- Output shaft of a quarter-turn wrist: two racks on opposite sides turn and stop it, and it carries a gripper.
- Datum: the housing's gripper-side face; distances run inwards along the axis.
- Gripper: one-screw clamp block, 10 mm bore, 15 mm long, outside the face. It must not slip.
- Bearings: 10 × 22 × 6 at 4–10 mm, already in the housing; 12 × 24 × 6 at 32–38 mm, which goes in and out with the shaft.
- Racks: module 1, 20°, pitch lines 10 mm from the axis, centred at 19.5 mm; usable face 11 mm. One may be rolled slightly off square when the shaft enters.
- Entry is from the far side, through the 24 mm seat and then the small bearing.
- Loads: 10 N m through one rack at the end of a swing; 30 N pull towards the gripper.
- 3,000 a year, in oily, dusty air.

Pitch lines 10 mm from the axis and module 1 fix 20 teeth, 22 mm over the tips. That passes the 24 mm seat, so pinion and shaft are one piece of C45, turned and then hobbed.

10 N m puts 1,000 N on the teeth. Contact reaches about 1,120 MPa at the worst point of single-tooth mesh, so they are induction hardened. The pinion is 12 mm wide. Its tooth ends are chamfered to slide into mesh, and a 17.4 mm pilot with a cone ahead of them turns the rack square first.

The gripper end is diamond knurled, so the clamp bites. Its crests are ground to 9.9 mm to pass the 10 mm bearing. The 9.3 mm core under the knurl sees 63 MPa in torsion.

The front journal is 9.99 mm and slides into its bearing; the rear one is 12.005 mm and grips. The shaft therefore draws out by hand with its rear bearing. A shoulder behind the front journal passes the 30 N pull to the bearing.

The model, in CadQuery:

```python
"""Pinion shaft."""

import math
import cadquery as cq

BORE_Y = 19.5  # middle of both racks
LEAD = 0.5  # chamfer at the ends of the shaft and of the teeth
MODULE, TEETH, PRESSURE_ANGLE = 1, 20, 20
BACKLASH = 0.06  # off each tooth
ROOT_R = 0.3
PINION_W = 12
PILOT_D, PILOT_L = 17.4, 1  # leads the teeth, and its cone rolls the rack's flat square to them
SHAFT_OUT = 16
KNURL_D = 9.9  # over the ground crests: it passes through the front bearing
KNURL_STARTS, KNURL_LEAD, KNURL_ROWS = 26, 54, 16  # diamond knurl DIN 82 RGE 1.2, crossing at 60 degrees
KNURL_DEPTH, KNURL_ROOT, KNURL_ANGLE = 0.3, 0.1, 120  # its grooves, in a section through the axis
FRONT_BEARING, FRONT_Y = (10, 22, 6, 13.8), 4  # 6900-2RS C3
REAR_BEARING, REAR_Y = (12, 24, 6, 15.8), 32  # 6901ZZ
JOURNAL_PLAY = 0.01
JOURNAL_GRIP = 0.005  # rear bearing: journal k5, seat H7
COLLAR = 1.25  # shaft shoulders over the journals
COLLAR_R = 0.5  # at the pinion's rear face
RELIEF_W, RELIEF_DEPTH = 1, 0.2  # for the grinding wheel
PITCH_R = MODULE * TEETH / 2
TIP_R = PITCH_R + MODULE
RACK_PITCH = math.pi * MODULE
FRONT_JOURNAL_D, REAR_JOURNAL_D = FRONT_BEARING[0] - JOURNAL_PLAY, REAR_BEARING[0] + JOURNAL_GRIP
FRONT_END = FRONT_Y + FRONT_BEARING[2]
REAR_END = REAR_Y + REAR_BEARING[2]
PILOT_Y = BORE_Y - PINION_W / 2 - PILOT_L
KNURL_RISE = KNURL_LEAD / KNURL_STARTS / 2  # from one row of diamonds to the next
KNURL_END = (KNURL_ROWS + 1) * KNURL_RISE - SHAFT_OUT


def turned(outline):
    """A solid of revolution from (radius, place along the axis) points."""
    return cq.Workplane("XZ").polyline(outline).close().revolve(360, (0, 0, 0), (0, 1, 0))


def pinion_section():
    """Involute spur gear with a tooth on +x."""
    angle = math.radians(PRESSURE_ANGLE)
    base_r, root_r = PITCH_R * math.cos(angle), PITCH_R - 1.25 * MODULE

    def polar(r, turn):
        return r * math.cos(turn), r * math.sin(turn)

    def half_angle(r):
        roll = math.acos(min(base_r / r, 1))
        return (RACK_PITCH / 2 - BACKLASH) / (2 * PITCH_R) + (math.tan(angle) - angle) - (math.tan(roll) - roll)

    radii = [base_r + (TIP_R - base_r) * (k / 5) ** 1.5 for k in range(6)]
    pitch = 2 * math.pi / TEETH
    foot = half_angle(base_r)
    fillet_angle = math.asin(ROOT_R / (root_r + ROOT_R))
    fillet_top = (root_r + ROOT_R) * math.cos(fillet_angle)  # where the root fillet meets the flank
    fillet_end = foot + fillet_angle  # where it meets the root circle

    gear = cq.Workplane("XY").moveTo(*polar(fillet_top, -foot))
    for tooth in range(TEETH):
        mid = tooth * pitch
        gear = (
            gear.lineTo(*polar(base_r, mid - foot))
            .spline([polar(r, mid - half_angle(r)) for r in radii[1:]], includeCurrent=True)
            .threePointArc(polar(TIP_R, mid), polar(TIP_R, mid + half_angle(TIP_R)))
            .spline([polar(r, mid + half_angle(r)) for r in radii[-2::-1]], includeCurrent=True)
            .lineTo(*polar(fillet_top, mid + foot))
            .tangentArcPoint(polar(root_r, mid + fillet_end), relative=False)
            .threePointArc(polar(root_r, mid + pitch / 2), polar(root_r, mid + pitch - fillet_end))
            .tangentArcPoint(polar(fillet_top, mid + pitch - foot), relative=False)
        )
    return gear.close()


def shaft_outline():
    """The shaft as (radius, z), from its tip. z = 0 lies in the housing's gripper-side face, and z runs inwards."""
    knurl, front, rear = KNURL_D / 2, FRONT_JOURNAL_D / 2, REAR_JOURNAL_D / 2
    root = knurl - KNURL_DEPTH
    return [
        (0, -SHAFT_OUT), (knurl - LEAD, -SHAFT_OUT), (root, LEAD - KNURL_DEPTH - SHAFT_OUT), (root, KNURL_END - LEAD),
        (knurl, KNURL_END), (knurl, FRONT_Y - LEAD), (front, FRONT_Y),
        (front, FRONT_END - RELIEF_W), (front - RELIEF_DEPTH, FRONT_END - RELIEF_W), (front - RELIEF_DEPTH, FRONT_END),
        (front + COLLAR, FRONT_END), (PILOT_D / 2, PILOT_Y), (PILOT_D / 2, BORE_Y),
        (rear + COLLAR, BORE_Y), (rear + COLLAR, REAR_Y),
        (rear - RELIEF_DEPTH, REAR_Y), (rear - RELIEF_DEPTH, REAR_Y + RELIEF_W), (rear, REAR_Y + RELIEF_W),
        (rear, REAR_END - LEAD), (rear - LEAD, REAR_END), (0, REAR_END)]


def knurl_diamond():
    """One flat-topped diamond of the knurl, where two ridges cross. It stands on the root circle at +x."""
    root, sunk = KNURL_D / 2 - KNURL_DEPTH, 0.05
    helix = math.atan(2 * math.pi * root / KNURL_LEAD)
    foot = (KNURL_RISE - KNURL_ROOT / 2) * math.sin(helix)
    top = foot - KNURL_DEPTH * math.tan(math.radians(KNURL_ANGLE / 2)) * math.sin(helix)
    crest = math.sqrt((KNURL_D / 2) ** 2 - (top / math.cos(helix)) ** 2)

    def ridge(hand):
        return (
            cq.Workplane("XY")
            .transformed(rotate=(hand * math.degrees(helix), 0, 0))
            .workplane(offset=-2 * KNURL_RISE)
            .polyline([(root - sunk, -foot), (crest, -top), (crest, top), (root - sunk, foot)])
            .close()
            .extrude(4 * KNURL_RISE)
        )

    return ridge(1).intersect(ridge(-1))


half = PINION_W / 2
teeth = pinion_section().extrude(half).mirror("XY", union=True)
blank = turned([(0, -half), (TIP_R - LEAD, -half), (TIP_R, LEAD - half), (TIP_R, half - LEAD), (TIP_R - LEAD, half), (0, half)])
core, diamond = turned(shaft_outline()), knurl_diamond().solids().val()
diamonds = [
    diamond.moved(cq.Location((0, 0, row * KNURL_RISE - SHAFT_OUT), (0, 0, 1), (row + 0.5 + 2 * start) * 180 / KNURL_STARTS))
    for row in range(1, KNURL_ROWS + 1)
    for start in range(KNURL_STARTS)
]

shaft = (
    teeth.intersect(blank)  # chamfers the teeth, which slide into mesh
    .translate((0, 0, BORE_Y))
    .union(core)
)
shaft = (
    shaft.edges()
    .filter(lambda e: e.geomType() == "CIRCLE" and e.IsClosed() and abs(e.Center().z - BORE_Y - half) < 0.01)
    .fillet(COLLAR_R)
)

result = shaft.union(cq.Workplane("XY").newObject(diamonds))
```
